- Four stand on the chassis floor of a lifting machine, two on each side; 800 a year.
- Datum: the floor's top face and the machine's centre line.
- Each spans from a frame plate, outer face 70 mm from the centre line, to a 6 mm side panel, inner face at 314 mm.
- The front pair backs up the folding outriggers. An outrigger's upper hinge plate, 10 mm thick, meets the panel's outside 64 to 74 mm above the floor. It pushes inwards with 42 kN when the outrigger catches a lean.
- The rear pair stands just ahead of the batteries. An upright battery wall ends against the rear face of each.
- Rain can reach the floor, which has 20 mm drain holes ahead of, between and behind the ribs on each side.

The push has to cross 244 mm from the panel to the frame plate, so the rib is a plain strut of that length. It is laser-cut from 10 mm S355 and welded to the floor, the panel and the frame plate. Merely butting its inner end against the frame plate is not enough. The push acts above mid-height, so by the sums below the lower edge pulls with 105 - 51 = 54 MPa, which a bare butt can't take; and rain creeps into the slit, where no paint reaches. So this end has a fillet of 5 mm throat on each face, which together match the rib's 10 mm. The weld is carried over the rib's top edge as well, or rain still runs into the slit from above. On the rear pair this end is welded before the battery wall goes in, as the wall stands only 40 mm from the frame plate. The rib's lower corner stays square, which leaves no hole to seal but no room for the frame plate's own fillet to the floor either, so the rib is tacked in before that fillet is run.

It is 82 mm high, 8 mm above the hinge plate, so the push enters solid metal. Through the 6 mm panel it spreads over about 22 x 10 mm: 42,000 / 220 = 190 MPa. The push acts 28 mm above mid-height. That adds 105 MPa of bending to 51 MPa of compression, 156 MPa before the floor helps.

The rear pair carries far less but uses the same rectangle, so one blank serves all four places.

CAD program (CadQuery, mm):

```python
"""Floor rib. The front pair carries the outriggers' push on to the frame plates.

Drawn about the middle of its rectangle: x along its length, y up, its thickness from z = 0.
In place that middle lies 41 above the floor and 192 from the machine's centre line.
Both ends are welded. It is tacked in before the fillet between frame plate and floor is run.
"""

import cadquery as cq

PANEL_Y = 320
PANEL_T = 6
TUB_Y = PANEL_Y - PANEL_T
COLUMN_H = 90
SPINE_Y = COLUMN_H / 2
SPINE_T = 25
TAIL_Y = SPINE_Y + SPINE_T
LEG_PLATE_T = 10
RIB_H = 82

result = cq.Workplane("XY").rect(TUB_Y - TAIL_Y, RIB_H).extrude(LEG_PLATE_T)
```
